On the left side of a driving bit, something has to hang the curb chain from the lever's top eye. Please design it; we need 1,500 a year.

The eye is a closed loop of 4 mm round section, 14.4 mm wide inside, standing upright and fore and aft. A 12 mm bridle strap shares it. The chain's end links are 2.5 mm wire, 17.5 mm long inside. The driver chooses a link and puts it on by hand, without tools, and it must stay on when the chain goes slack and shakes.

In a hard check the chain pulls 300 N. The part lies close to the horse's cheek, so nothing pointed may face the skin. It lives in rain, saliva and sweat. It must be possible to replace it without harming the eye.

A closed eye calls for a part that opens, so I bend this one from stainless wire and close its loop through the eye. The end stops about 1 mm short of the neck, too little for the 4 mm eye to escape, and it can be bent open again for replacement.

An unwelded loop carries the load on one side only. With 4 mm wire on a 7 mm mean radius, that is 300 × 7 / 6.28 + 24 = 358 MPa. Quarter-hard 304 yields at about 500 MPa; 3.5 mm wire would reach about 530.

The hook is 6 mm wide inside at its bottom and narrows to a 2.8 mm throat, so a 2.5 mm link goes through by hand but doesn't easily shake out. A flared tip guides it in. The shank is cranked 20°, and the bill is turned 75° about it so that the tip faces away from the horse. The tip is chamfered and barrel polished. No inside bend is tighter than 3 mm.

The part in FreeCAD (millimetres):

```python
"""Left curb hook."""

import math

import FreeCAD as App
import Part
from FreeCAD import Vector

HOOK_WIRE, LOOP_R, LOOP_ARC, HOOK_NECK_R = 4, 7, 316, 6
CRANK, HOOK_SHANK, HOOK_R, HOOK_ARC, HOOK_BILL = 20, 18, 5, 200, 7.5
EASY_R, FLARE, HOOK_TIP, TIP_CHAMFER = 6, 35, 2, 1
BILL_TURN = 75  # about the shank, so that the tip faces away from the horse


def bent_wire(place, bends, d):
    """Wire that leaves place along its z; each bend is (roll about the wire, radius towards local x, angle, straight length after it)."""
    section = Part.Face(Part.Wire(Part.makeCircle(d / 2)))
    pieces = []
    for roll, radius, angle, length in bends:
        place = place * App.Placement(Vector(), App.Rotation(Vector(0, 0, 1), roll))
        side = math.copysign(1, radius)
        centre = Vector(radius, 0, 0)
        bend = section.revolve(centre, Vector(0, side, 0), angle)
        bend.Placement = place
        pieces.append(bend)
        place = place * App.Placement(
            Vector(), App.Rotation(Vector(0, 1, 0), side * angle), centre
        )
        if length:
            straight = Part.makeCylinder(d / 2, length)
            straight.Placement = place
            pieces.append(straight)
            place = place * App.Placement(Vector(0, 0, length), App.Rotation())

    wire = pieces[0]
    for piece in pieces[1:]:
        wire = wire.fuse(piece)
    return wire


# Loop, cranked shank, hook and flared tip
neck = math.degrees(math.acos(HOOK_NECK_R / (LOOP_R + HOOK_NECK_R)))
loop_start = App.Placement(
    Vector(), App.Rotation(Vector(0, 0, 1), 270 - (90 - neck + LOOP_ARC))
) * App.Placement(
    Vector(LOOP_R, 0, 0),
    App.Rotation(Vector(-1, 0, 0), Vector(0, 0, 1), Vector(0, 1, 0), "ZXY"),
)

hook = bent_wire(
    loop_start,
    [
        (0, LOOP_R, LOOP_ARC, 0),
        (0, -HOOK_NECK_R, neck, 0),
        (90, EASY_R, CRANK, HOOK_SHANK),
        (BILL_TURN, HOOK_R, HOOK_ARC, HOOK_BILL),
        (0, -EASY_R, FLARE, HOOK_TIP),
    ],
    HOOK_WIRE,
)

end_edges = [
    edge
    for face in hook.Faces
    if isinstance(face.Surface, Part.Plane)
    for edge in face.Edges
]
result = hook.makeChamfer(TIP_CHAMFER, end_edges)
Part.show(result)
```
